- The rear cover of a humanoid robot's left lower leg. It hides two drives, their cranks and two rods.
- Datum: knee centre; x outward, y rearward, z down the leg as negative.
- Front cover: meets it at y = 2, with screw bosses at (x, z) = (±45, −100), (0, −250) and (0, −325).
- Shin link: M3 threads facing rearward at (−32, −138) on y = 24, and at (0, −288) on y = 3.
- Cranks turn about x = 0, z = −112 and −179. Their pins, 26 mm out, reach back to y = 60 and 52.
- Knee cover: 96 mm across, round the datum axis.
- Rear thigh cover: with the leg straight, its skin stands at y = 9, 19 and 36 at z = 50, 100 and 145. The knee bends 130°, which folds the calf up close to it.
- Ankle axis at y = −6, z = −430. Caps 30 mm across lie round it on both sides, out to x = ±33. The heel rises behind it by 30°. The outer rod's lock nut swings toward the wall between y = 20 and 38, below z = −335.
- The calf may be 135 mm wide, the ankle 75.
- Every screw is entered from behind. 20 a year.

The cranks set the depth and the ankle limit sets the taper. The skin stands at about y = 70 behind the upper crank, then closes to an ankle 66 mm wide. At its widest the calf measures 118 mm.

PA12 powder printing suits this curved form at 20 a year, and lets the screw posts grow from the wall. Each post is a sunk 9.5 mm tube with a 2.5 mm floor. Four take screws into the front cover, and two hold the shell to the shin link, so the rear shell locates the pair.

The wall is 2.5 mm thick. On the outer side near the ankle it thins to 1.5 mm, since the lock nut comes close as the foot rolls. Clearance there stays small and needs a check on the first leg.

The top is cut to a radius of 49.6 mm, 1.6 clear of the knee cover, and ends at z = −50 behind the knee. The lower rear corner is cut off at a slant for the rising heel.

The model, in FreeCAD:

```python
"""Left calf shell."""

import math

import FreeCAD as App
import Part
from FreeCAD import Vector

ANKLE = (0, -6, -430)  # from the knee
WALL = 2.5  # printed covers
SHIN_ROWS = [(-420, -34, 32, -35, 50, 2.5), (-365, -34, 32, -35, 53, 2.6), (-320, -35, 35, -36, 57, 2.6), (-280, -38, 37, -39, 60, 2.6), (-240, -41, 42, -42, 62, 2.6),
             (-200, -48, 48, -46, 64, 2.7), (-160, -55, 55, -49, 67, 2.7), (-120, -58, 60, -51, 70, 2.6), (-85, -58, 60, -52, 65, 2.6), (-50, -55, 53, -54, 40, 2.6),
             (-12, -48, 46, -56, 14, 2.6)]
LARGE_D = 90
MEDIUM_RING = 6
CALF_SEAT = 18
SHIN_MID = 2
SHIN_TIES = [(-45, -100), (45, -100), (0, -250), (0, -325)]
SHIN_ANCHORS = [(-32, -138, CALF_SEAT + MEDIUM_RING), (0, -288, 3)]
POST_D, POST_FLOOR, HEAD_ROOM, M3_CLEAR = 9.5, 2.5, 6.4, 3.4
BARREL_WALL, BARREL_GAP = 2.5, 1.6
NUT_RELIEF, NUT_RELIEF_WALL = (20, 38, -430, -335), 1.5  # (y, y, z, z) where the calf is thinner inside, for the outer rod and its lock nut as the foot rolls


def spread(rows, count):
    """Rows at even steps, on curves that pass through the given ones and never overshoot them."""
    steps = [math.hypot(b[0] - a[0], max(abs(v - u) for u, v in zip(a[1:5], b[1:5]))) for a, b in zip(rows, rows[1:])]
    rates = [[(v - u) / h for u, v in zip(a, b)] for a, b, h in zip(rows, rows[1:], steps)]
    slopes = [rates[0], *([2 * p * q / (p + q) if p * q > 0 else 0 for p, q in zip(a, b)] for a, b in zip(rates, rates[1:])), rates[-1]]
    out = []
    for i in range(count):
        s, k = i * sum(steps) / (count - 1), 0
        while k < len(steps) - 1 and s > steps[k]:
            s, k = s - steps[k], k + 1
        t, h = s / steps[k], steps[k]
        out.append([(1 + 2 * t) * (1 - t) ** 2 * a + t * (1 - t) ** 2 * h * p + t * t * (3 - 2 * t) * b + t * t * (t - 1) * h * q
                    for a, b, p, q in zip(rows[k], rows[k + 1], slopes[k], slopes[k + 1])])
    return out


def spline(points, first, last):
    """A cubic curve through points at parameters 0, 1, 2..., with the given derivatives at its ends."""
    n = len(points) - 1
    a, b = points[0] + first * (1 / 3), points[-1] - last * (1 / 3)
    diagonal = [7.0] + [8.0] * (n - 3) + [7.0]
    poles = [p * 12 for p in points[1:-1]]
    poles[0] = poles[0] - a * 3
    poles[-1] = poles[-1] - b * 3
    for k in range(1, n - 1):
        f = 2 / diagonal[k - 1]
        diagonal[k] -= 2 * f
        poles[k] = poles[k] - poles[k - 1] * f
    poles[-1] = poles[-1] * (1 / diagonal[-1])
    for k in reversed(range(n - 2)):
        poles[k] = (poles[k] - poles[k + 1] * 2) * (1 / diagonal[k])
    curve = Part.BSplineCurve()
    curve.buildFromPolesMultsKnots([points[0], a, *poles, b, points[-1]], [4] + [1] * (n - 1) + [4], [float(k) for k in range(n + 1)], False, 3)
    return curve.toShape()


def form_point(row, turn):
    z, x0, x1, y0, y1, n = row
    c, s = math.cos(turn), math.sin(turn)
    r = (abs(c) ** n + abs(s) ** n) ** (-1 / n)
    return Vector((x0 + x1) / 2 + (x1 - x0) / 2 * r * c, SHIN_MID + (y1 - SHIN_MID) * r * s, z)


def form_section(rows, i, depth):
    """Rear half of section i, depth under the skin, ending past the parting by a fifth of that."""
    last = len(rows) - 1
    row, before, after = rows[i], rows[max(i - 1, 0)], rows[min(i + 1, last)]
    points = []
    for t in [math.radians(a) for a in range(0, 181, 18)]:
        round_it = form_point(row, t + 0.02) - form_point(row, t - 0.02) if 0 < t < 3.14 else Vector(0, math.cos(t), 0)
        normal = round_it.cross(form_point(after, t) - form_point(before, t))
        normal.normalize()
        points.append(form_point(row, t) - normal * depth)
    if i in (0, last):
        way = 1 if i else -1
        points = [Vector(p.x, p.y, row[0] + way * depth / 2) for p in points]
    for k in (0, -1):
        points[k] = Vector(points[k].x, SHIN_MID - depth / 5, points[k].z)
    curve = spline(points, Vector(0, (points[0] - points[1]).Length, 0), Vector(0, -(points[-1] - points[-2]).Length, 0))
    return Part.Wire([curve, Part.LineSegment(points[-1], points[0]).toShape()])


def form_solid(depth=0):
    """The rear half of the body, depth under the skin. Deeper ones run further past the open ends and the parting."""
    rows = spread(SHIN_ROWS, 16)
    return Part.makeLoft([form_section(rows, i, depth) for i in range(len(rows))], True, False, False, 8)


def block(x0, x1, y0, y1, z0, z1):
    return Part.makeBox(x1 - x0, y1 - y0, z1 - z0, Vector(x0, y0, z0))


def rod(d, axis, start, end, u=0, v=0):
    """A cylinder along an axis, with its centre at (y, z) along x, (x, z) along y."""
    origin, way = {"x": (Vector(start, u, v), Vector(1, 0, 0)), "y": (Vector(u, start, v), Vector(0, 1, 0))}[axis]
    return Part.makeCylinder(d / 2, end - start, origin, way)


FAR = 200  # beyond any cover


def screw_post(x, z, floor):
    """A sunk tube that takes a screw down to the face at floor: the post, and its holes."""
    seat = floor + POST_FLOOR
    return rod(POST_D, "y", floor, FAR, x, z), [rod(HEAD_ROOM, "y", seat, FAR, x, z), rod(M3_CLEAR, "y", floor - 1, seat, x, z)]


def half_shell(skin, room):
    """The rear half of a cover, with sunk screw posts."""
    made = [screw_post(*spot) for spot in [(x, z, SHIN_MID) for x, z in SHIN_TIES] + SHIN_ANCHORS]
    posts = [rod(POST_D, "y", SHIN_MID - 2, FAR, x, z) for x, z in SHIN_TIES] + [post for post, _ in made[len(SHIN_TIES):]]
    holes = [hole for _, pair in made for hole in pair]
    return skin.cut(room.cut(posts)).cut(holes)


def barrel_room(d):
    return rod(d + 2 * (0.5 + BARREL_WALL + BARREL_GAP), "x", -FAR, FAR)


def make_left_calf_shell():
    shell = half_shell(form_solid(), form_solid(WALL))
    corners = [Vector(-FAR, y, z) for y, z in ((14, -424), (60, -388), (60, -424), (14, -424))]
    wedge = Part.Face(Part.makePolygon(corners)).extrude(Vector(2 * FAR, 0, 0))
    for tool in (barrel_room(LARGE_D), rod(38, "x", -FAR, FAR, *ANKLE[1:]), wedge, block(-FAR, FAR, 10, FAR, -50, 0)):
        shell = shell.cut(tool)
    shell = shell.cut(block(0, FAR, *NUT_RELIEF).common(form_solid(NUT_RELIEF_WALL)))
    return shell.removeSplitter()


result = make_left_calf_shell()
Part.show(result)
```
